The base of a 60 kg air dryer for workshops; 1200 a year. Datum: centre of the footprint on the floor, x right, y rear, mm.

- Fits between cabinet walls 438.4 apart across x and 430.4 across y. Its top, at z 60, carries the machinery; the cabinet's walls are fixed to its sides.
- 11 kg compressor, shaking at 58 Hz: M6 studs 165 × 101.6 apart about (-75, 85). A stiffening channel below takes four 4.8 rivets at x ±70 and ±200, y 60.
- Coil legs: M5 at x ±166, y -100 and -195.
- Wall rivets, 4.8: both sides, y -172 and 109, z 23 and 49. Side panel screws, M5: y -152 and 89, z 36.
- Capacitor: M8 rivet nut, 11 hole, at (-180, -55).
- 4.2 tapping screws: (95, 64), (165, 64), (91, 8), (141, 8).
- M4 earth studs: (15, -70), (-190, 150).
- Damp floors; must not dig into them.

The machinery needs a flat deck and the cabinet's walls need upright sides, so this is a folded tray. I use 1.6 mm galvanised sheet, laser cut: the zinc suits damp floors, and one cutting program makes every hole.

The tray is 438.4 × 428 mm, which fills the width and leaves about 1 mm at front and rear. The side walls reach the floor and turn inward by 16 mm. The weight then rests on two flat strips 424 mm long and not on cut edges. The front wall ends 3.2 mm above the floor, so it never carries load; the rear one is 28 mm high.

Panel and leg screws get 6.4 mm holes for clinch nuts, because nobody can hold a loose nut under the deck. The compressor's studs press into 6 mm holes. They set the thickness of the whole base: M6 clinch studs need sheet of at least 1.6 mm, and in 1.2 mm, which is 0.4 mm too thin, they can turn under the nut or work loose as the compressor shakes. The thicker sheet adds about 0.9 kg. Tapping screws get 3.2 mm pilots.

The returns are folded first, then front and back, and the sides last.

The part in CadQuery (millimetres):

```python
"""Base."""

import math

import cadquery as cq

WIDTH = 440
SKIN = 0.8  # sheet of the cabinet's walls
FRAME_SHEET = 1.6  # sheet of the base, the thinnest that holds M6 clinch studs
CORNER_GAP = 0.2  # between two flanges of a tray
SIDE_X = WIDTH / 2
INNER_X = SIDE_X - SKIN
FRONT_FOLD = 52
BACK_FOLD = 115
SIDE_Y = (FRONT_FOLD - BACK_FOLD) / 2
SIDE_SCREW_SPAN, SIDE_RIVET_SPAN = 241, 281
BASE_HEIGHT, BASE_RETURN, BASE_BACK = 60, 16, 28
BASE_DEPTH = 428
BASE_BEAM_Y = 60
BASE_BEAM_RIVET_X = (-200, -70, 70, 200)
FOOT_Z, FOOT_RIVET_PITCH = 36, 26
RIVET_HOLE = 4.9
CLINCH_HOLE = 6.4
CAPACITOR_NUT_HOLE = 11
TAPPING_PILOT = 3.2
SHROUD_SCREW_X = 166
FOOT_SCREW_Y = (-100, -195)
COMPRESSOR_X, COMPRESSOR_Y = -75, 85
COMPRESSOR_FEET = (165, 101.6)
MOUNT_STUD = 6
DRIER_X = 116
PRESSURE_SWITCH_Y = 8
PRESSURE_SWITCH_SCREWS = 50
CAPACITOR_AT = (-180, -55)
DRAIN_X = (165, 95)
BRACKET_SCREW_Y = 64
EARTH_STUD_D = 4
BASE_EARTHS = [(15, -70), (-190, 150)]
SIDES = (1, -1)
ON_FLOOR = (True, True, False)


def corners(wide, long):
    return [(a * wide / 2, b * long / 2) for a in SIDES for b in SIDES]


SIDE_SCREW_Y = [SIDE_Y - s * SIDE_SCREW_SPAN / 2 for s in SIDES]
SIDE_RIVET_Y = [SIDE_Y - s * SIDE_RIVET_SPAN / 2 for s in SIDES]
FOOT_RIVET_Z = [FOOT_Z + s * FOOT_RIVET_PITCH / 2 for s in SIDES]
MOUNTS = [(COMPRESSOR_X + x, COMPRESSOR_Y + y) for x, y in corners(*COMPRESSOR_FEET)]
BRACKET_FIXINGS = [(x, BRACKET_SCREW_Y) for x in DRAIN_X]
FOOT_FIXINGS = [(s * SHROUD_SCREW_X, y) for s in SIDES for y in FOOT_SCREW_Y]
SWITCH_FIXINGS = [(DRIER_X + s * PRESSURE_SWITCH_SCREWS / 2, PRESSURE_SWITCH_Y) for s in SIDES]

t, wall = FRAME_SHEET, BASE_HEIGHT - 2 * FRAME_SHEET
bend = 2 * t  # outer radius of the folds
fold_y = BASE_DEPTH / 2 - bend
fold_z = BASE_HEIGHT - bend
reach = BASE_DEPTH / 2 - t - CORNER_GAP


def end_bend(s):
    """The fold between the floor and an end flange."""
    k = math.sqrt(0.5)
    y = s * fold_y
    return (
        cq.Workplane("YZ")
        .moveTo(y, fold_z + bend)
        .threePointArc((y + s * bend * k, fold_z + bend * k), (y + s * bend, fold_z))
        .lineTo(y + s * t, fold_z)
        .threePointArc((y + s * t * k, fold_z + t * k), (y, fold_z + t))
        .close()
        .extrude(INNER_X - bend, both=True)
    )


def end_flange(s, height):
    """An end flange, covering the ends of the side flanges."""
    return (
        cq.Workplane("XY")
        .box(2 * INNER_X, t, height - bend, centered=ON_FLOOR)
        .translate((0, s * (BASE_DEPTH - t) / 2, BASE_HEIGHT - height))
    )


# floor and sides, with returns to stand on
inside = (
    cq.Workplane("XY", origin=(0, 0, t))
    .box(2 * (INNER_X - t), 2 * BASE_DEPTH, BASE_HEIGHT - 2 * t, centered=ON_FLOOR)
    .edges("|Y")
    .fillet(t)
)
opening = cq.Workplane("XY").box(2 * (INNER_X - BASE_RETURN), 2 * BASE_DEPTH, 2 * t, centered=ON_FLOOR)
part = (
    cq.Workplane("XY")
    .box(2 * INNER_X, 2 * reach, BASE_HEIGHT, centered=ON_FLOOR)
    .edges("|Y")
    .fillet(bend)
    .cut(inside)
    .cut(opening)
)

# front and back flanges
for s, height in ((1, BASE_BACK), (-1, wall)):
    relief = (
        cq.Workplane("XY")
        .box(2 * WIDTH, 10, 10, centered=ON_FLOOR)
        .translate((0, s * (fold_y + 5), fold_z))
    )
    part = part.cut(relief).union(end_bend(s)).union(end_flange(s, height))

# holes through both sides
for d, places in (
    (RIVET_HOLE, [(y, z) for y in SIDE_RIVET_Y for z in FOOT_RIVET_Z]),
    (CLINCH_HOLE, [(y, FOOT_Z) for y in SIDE_SCREW_Y]),
):
    part = part.cut(
        cq.Workplane("YZ", origin=(-SIDE_X, 0, 0)).pushPoints(places).circle(d / 2).extrude(WIDTH)
    )

# holes in the floor
for d, places in (
    (MOUNT_STUD, MOUNTS),
    (CLINCH_HOLE, FOOT_FIXINGS),
    (TAPPING_PILOT, BRACKET_FIXINGS + SWITCH_FIXINGS),
    (CAPACITOR_NUT_HOLE, [CAPACITOR_AT]),
    (EARTH_STUD_D, BASE_EARTHS),
    (RIVET_HOLE, [(x, BASE_BEAM_Y) for x in BASE_BEAM_RIVET_X]),
):
    part = part.cut(
        cq.Workplane("XY", origin=(0, 0, BASE_HEIGHT)).pushPoints(places).circle(d / 2).extrude(-t)
    )

result = part
```
